Guests set their glasses on a raised shelf along the rear edge of a mobile bar's worktop. Design its long centre piece, which should also screen the worktop from the guests.

Datum: the middle of the worktop's rear edge, on its top face. The worktop is 1,000 mm long. Two end pieces close the shelf. Each is a shallow tray standing upright, 148.4 mm deep from front to rear and 199.2 mm high, with 20 mm flanges that point inwards. Their front and rear flanges each take one 4 mm rivet, 490 mm from the middle and 186 mm up. Their bottom flanges rest on the worktop.

The worktop has 7 mm holes for M4 studs at ±120 and ±360 mm, 16 mm in from the rear edge; nothing may show on top. The load is 200 N spread along the shelf. Staff touch the front edge, and the joint with the worktop must keep spills out. 100 a year.

One blank of 0.8 mm 304, laser-cut and folded, makes foot, back wall, top, lip and return. There is no seam for spills to enter, and no tooling to buy.

The end pieces set the outside at 150 mm deep and 200 mm high. A 25 mm foot turns forward under the shelf and gives the studs and the sealant a flat seat, out of sight. The stud holes reach 19.5 mm in from the rear edge. A 20 mm foot would cover them by only 0.5 mm, less than the studs' play in them, and could let spills in; 25 mm leaves 5.5 mm for the sealant.

The free front edge needs the stiffness. It has a 22 mm lip and a 20 mm return, which also turns the cut edge away from hands. With 20 mm of the top, they form a channel of about 4,160 mm⁴. Half the load, 100 N spread over 1,000 mm, gives 12.5 N·m, 33 MPa and a sag of 1.6 mm.

Foot and return stop 21 mm short of each end, so that the end pieces' flanges can enter. There the lip's cut edge and its lower corner lie bare to hands. Left square, the corner could cut them, so the blank has these two corners rounded to 3 mm, and all edges that stay bare are deburred. Four 4.5 mm holes take the rivets, with some play for the folds' tolerance.

CAD program (FreeCAD, mm):

```python
"""Shelf. Back wall, top and lip in one; y = 0 is its back."""

from math import cos, tan
import FreeCAD as App
import Part
from FreeCAD import Vector

BACK = Vector(0, 1, 0)
SIDES = (-1, 1)
CLEAR = {3: 3.4, 4: 4.5, 5: 5.5, 6: 6.6, 8: 9}  # clearance holes
RIVET_D = 4
RIVET_HEAD_HOLE = CLEAR[RIVET_D]
WIDTH = 1000
SHEET_T = 0.8
SHELF_D, SHELF_H, SHELF_LIP, SHELF_FLANGE, SHELF_RIVET_DOWN = 150, 200, 22, 20, 14
SHELF_FOOT, LIP_CORNER_R = 25, 3  # the foot reaches 5.5 beyond the worktop's stud holes, for the sealant


def block(x0, x1, y0, y1, z0, z1):
    corner = Vector(min(x0, x1), min(y0, y1), min(z0, z1))
    return Part.makeBox(abs(x1 - x0), abs(y1 - y0), abs(z1 - z0), corner)


def holes(points, d, way, depth=20):
    """Round holes along way, that reach depth to both sides of their points."""
    return [Part.makeCylinder(d / 2, 2 * depth, p - way * depth, way) for p in points]


def bent_line(points, radii):
    """Straights through the points, with a tangent arc at each corner."""
    edges = []
    start = points[0]
    for before, corner, after, radius in zip(points, points[1:], points[2:], radii):
        coming, going = (corner - before).normalize(), (after - corner).normalize()
        half = coming.getAngle(going) / 2
        setback = radius * tan(half)
        arc_start, arc_end = corner - coming * setback, corner + going * setback
        middle = corner + (going - coming).normalize() * (radius / cos(half) - radius)
        edges.append(Part.LineSegment(start, arc_start).toShape())
        edges.append(Part.Arc(arc_start, middle, arc_end).toShape())
        start = arc_end
    edges.append(Part.LineSegment(start, points[-1]).toShape())
    return edges


def bent_sheet(start, end, corners, t, r=None):
    """Sheet t thick, bent at inside radius r (t if left out), from start to end along x.
    One of its faces runs through corners, given in y and z, with the metal to its left."""
    r = r or t
    face = [Vector(start, y, z) for y, z in corners]
    ways = [(b - a).normalize() for a, b in zip(face, face[1:])]
    lefts = [Vector(0, -w.z, w.y) for w in ways]
    mitres = [lefts[0], *((a + b) * (1 / (1 + a.dot(b))) for a, b in zip(lefts, lefts[1:])), lefts[-1]]
    other = [p + m * t for p, m in zip(face, mitres)]
    outside = [a.cross(b).x > 0 for a, b in zip(ways, ways[1:])]
    edges = bent_line(face, [r + t * out for out in outside])
    edges.append(Part.LineSegment(face[-1], other[-1]).toShape())
    edges += bent_line(other[::-1], [r + t * (not out) for out in outside[::-1]])
    edges.append(Part.LineSegment(other[0], face[0]).toShape())
    return Part.Face(Part.Wire(edges)).extrude(Vector(end - start, 0, 0))


SHELF_RIVET_X, SHELF_RIVET_Z = (WIDTH - SHELF_FLANGE) / 2, SHELF_H - SHELF_RIVET_DOWN

foot, lip, relief = WIDTH / 2 - SHELF_FLANGE - 1, SHELF_H - SHELF_LIP, 3 * SHEET_T
shelf = bent_sheet(-WIDTH / 2, WIDTH / 2, [(-SHELF_FOOT, 0), (0, 0), (0, SHELF_H), (-SHELF_D, SHELF_H), (-SHELF_D, lip), (SHELF_FLANGE - SHELF_D, lip)], SHEET_T)
for s in SIDES:  # the foot and the lip's return stop short of the ends
    shelf = shelf.cut(block(s * foot, s * WIDTH, 1, -SHELF_D, -1, relief))
    shelf = shelf.cut(block(s * foot, s * WIDTH, -SHELF_D / 2, -SHELF_D - 1, lip - 1, lip + relief))
    shelf = shelf.fuse(block(s * (foot + 1), s * WIDTH / 2, -SHELF_D, SHEET_T - SHELF_D, lip, lip + relief))
shelf = shelf.removeSplitter()
corners = [
    e for e in shelf.Edges
    if abs(abs(e.CenterOfMass.x) - WIDTH / 2) < 0.01 and abs(e.CenterOfMass.z - lip) < 0.01
]
shelf = shelf.makeFillet(LIP_CORNER_R, corners)  # the lip's lower corners lie bare to hands; all bare edges are deburred
for hole in holes([Vector(s * SHELF_RIVET_X, y, SHELF_RIVET_Z) for s in SIDES for y in (0, -SHELF_D)], RIVET_HEAD_HOLE, BACK, 3):
    shelf = shelf.cut(hole)

result = shelf
Part.show(result)
```
